Inside a benchtop microscope, a deck with camera and stage, about 8 kg together, stands on four supports above the housing's floor. Each support fills the 91 mm between that floor and a rubber mount of 20 mm diameter. From below comes an M6 screw that reaches 12.5 mm above the floor, and from above the mount's M6 stud, 15 mm long, both on the support's axis. If the deck rocks, two supports carry everything, about 39 N each. The air is that of a room at 15 to 30 °C, and the workshop needs 400 a year.

Plain round bar does this job. I take aluminium 6061-T6 at 20 mm, the diameter of the rubber mount, so the mount's whole face is supported and the outside needs no turning. Each piece is faced to 91 mm, chamfered 0.5 mm and tapped at both ends, and left bare.

Strength doesn't decide the diameter: 39 N on π/4 x (20² - 6²) = 286 mm² is 0.14 MPa.

Both ends have the same M6 thread, 20 mm deep, in a hole drilled 3 mm deeper. The 15 mm stud and the 12.5 mm screw therefore tighten on the faces and not on the bottom of a hole, and the fitter can't put a pillar in upside down. Between the two holes 45 mm stay solid.

The part in CadQuery (millimetres):

```python
"""Pillar."""

import cadquery as cq

FOOT_H = 12
PAD_T = 2
BASE_Z = FOOT_H + PAD_T
BASE_T = 10
FLOOR_Z = BASE_Z + BASE_T
DECK_Z = 140
DECK_T = 10
PILLAR_D = 20
MOUNT_H = 15
PILLAR_H = DECK_Z - DECK_T - MOUNT_H - FLOOR_Z
PITCH = {3: 0.5, 4: 0.7, 5: 0.8, 6: 1}
CORE = {3: 2.5, 4: 3.3, 5: 4.2, 6: 5}
PILLAR_TAP = 20


def tapped(size, depth):
    """A blind tapped hole along -z, drilled three pitches deeper."""
    core = cq.Workplane("XY").circle(CORE[size] / 2).extrude(-(depth + 3 * PITCH[size]))
    return cq.Workplane("XY").circle(size / 2).extrude(-depth).union(core)


tap = tapped(6, PILLAR_TAP)

pillar = (
    cq.Workplane("XY")
    .circle(PILLAR_D / 2)
    .extrude(PILLAR_H)
    .edges("%CIRCLE")
    .chamfer(0.5)
    .cut(tap.rotate((0, 0, 0), (1, 0, 0), 180))
    .cut(tap.translate((0, 0, PILLAR_H)))
)

result = pillar
```
